- Locks a drone's folding arm straight. A gloved hand turns it, with about 3 N m.
- The hinge's two halves close into a split barrel round the arm's 30 mm tube. Datum: the barrel's end.
- The barrel is 35.6 mm across. Over its last 6 mm it tapers to 32 mm. These tips must be squeezed onto the tube.
- Between 13 and 38 mm behind the datum it carries a right-hand thread, 38.6 mm outside, 6 mm pitch, with 30 degree flanks and a crest 1.2 mm wide. Parts of the hinge stand beside the barrel, up to 44.5 mm behind the datum.
- Unlocked, the piece stays on the tube and slides along it. Marking sleeves make the tube 30.4 mm in places.
- In flight the joint carries 41 N m of bending.
- Dust, -20 to 50 °C. Yearly need: 6,000.

The piece is a nut with a cone at its far end: the thread pulls, and the cone presses the tips onto the tube and takes up the play. The cone follows their taper, 1.8 mm in 6.

I make it 49 mm long. Locked, it runs from 43.5 mm behind the datum to 5.5 mm beyond, and stays 1 mm clear of the hinge, so the cone seats first. Length also eases the load. The piece touches the barrel only at the cone and the thread, whose middles are 22.5 mm apart: 41 N m over that is some 1,800 N at each, to be proven by test. The thread's lead angle is only about 3 degrees, so friction should keep it shut.

The bore at the nose is 30.8 mm, to pass the sleeves. Outside, 32 ribs up to 48 mm across give a glove its grip.

PA6-GF30 is moulded over a plain core that draws straight out. The thread is turned afterwards and ends in a relief, which avoids an unscrewing mould.

The part in CadQuery (millimetres):

```python
"""Lock collar. Z runs from its mouth, which is 43.5 mm behind the barrel's end when locked.
SHELL_END, THREAD_START and COLLAR_LOCKED count along the arm from the hinge's pivot, 52.5 mm behind the barrel's end."""

import math
import cadquery as cq

SHELL_R = 17.8
SHELL_END = 52.5
TIP_LENGTH = 6
TIP_R = 16
THREAD_R, THREAD_PITCH, THREAD_CREST, THREAD_PLAY = 19.3, 6, 1.2, 0.25
THREAD_START = 18  # the first turn crosses the half shell here
COLLAR_L, COLLAR_R, COLLAR_RIB_R, COLLAR_RIBS, COLLAR_NOSE_R, COLLAR_BORE = 49, 22.2, 24, 32, 18.6, 30.8
COLLAR_THREAD_L, COLLAR_CONE, COLLAR_LOCKED = 31, 37, 9


def slope(angle):
    return math.tan(math.radians(angle))


def oblong(x0, x1, y0, y1):
    return [(x0, y0), (x1, y0), (x1, y1), (x0, y1)]


def turned(profile):
    """Revolves (radius, height) corners about Z."""
    return cq.Workplane("XZ").polyline(profile).close().revolve(360, (0, 0, 0), (0, 1, 0))


def thread_turn(root, crest, width, start, sweep_by, angle):
    """Part of a turn of the collar's right-hand thread about Z: it starts at z = start, at that angle from +x toward +y."""
    flank = (crest - root) * slope(30)
    path = cq.Wire.makeHelix(THREAD_PITCH, THREAD_PITCH * sweep_by / 360, root)
    return (
        cq.Workplane("XZ")
        .polyline([(root, -width / 2 - flank), (crest, -width / 2), (crest, width / 2), (root, width / 2 + flank)])
        .close()
        .sweep(path, isFrenet=True)
        .rotate((0, 0, 0), (0, 0, 1), angle)
        .translate((0, 0, start))
    )


COLLAR_MOUTH = SHELL_R + 0.55
COLLAR_WAIST = COLLAR_MOUTH - COLLAR_CONE * slope(0.5)
COLLAR_ROOT = THREAD_R + THREAD_PLAY


def collar_moulding():
    """Along Z from its mouth. The cone near the nose meets the tips of both half shells."""
    nose, rise = COLLAR_L - 8, (SHELL_R - TIP_R) / TIP_LENGTH
    grip = SHELL_END - TIP_LENGTH - COLLAR_LOCKED
    body = turned([(0, 0), (COLLAR_R, 0), (COLLAR_R - nose * slope(0.5), nose), (COLLAR_NOSE_R, COLLAR_L), (0, COLLAR_L)])
    rib_end = (
        cq.Workplane("XZ")
        .polyline([(COLLAR_RIB_R + 1, nose - 4), (COLLAR_R - 2.5, nose + 2.5), (COLLAR_RIB_R + 1, nose + 3)])
        .close()
        .extrude(2, both=True)
    )
    rib = (
        cq.Workplane("XY")
        .polyline(oblong(COLLAR_R - 2, COLLAR_RIB_R, -1.4, 1.4))
        .close()
        .extrude(nose + 2, taper=0.6)
        .cut(rib_end)
    )
    ribs = cq.Workplane("XY").polarArray(0, 0, 360, COLLAR_RIBS).eachpoint(lambda loc: rib.val().moved(loc))
    bore = turned([(0, 0), (COLLAR_MOUTH + 0.6, 0), (COLLAR_MOUTH, 0.6), (COLLAR_WAIST, grip - (COLLAR_WAIST - SHELL_R) / rise),
                   (COLLAR_BORE / 2, grip + (SHELL_R - COLLAR_BORE / 2) / rise), (COLLAR_BORE / 2 + 0.05, COLLAR_L), (0, COLLAR_L)])
    return body.union(ribs).cut(bore)


collar = collar_moulding().cut(turned(oblong(0, COLLAR_ROOT + 0.1, COLLAR_THREAD_L, COLLAR_CONE - 1)))
for k in range(-1, 5):
    groove = thread_turn(SHELL_R - 0.2, COLLAR_ROOT, THREAD_CREST + THREAD_PLAY, (THREAD_START - COLLAR_LOCKED) % THREAD_PITCH + THREAD_PITCH * k, 360, 180)
    collar = collar.cut(groove)

result = collar
```
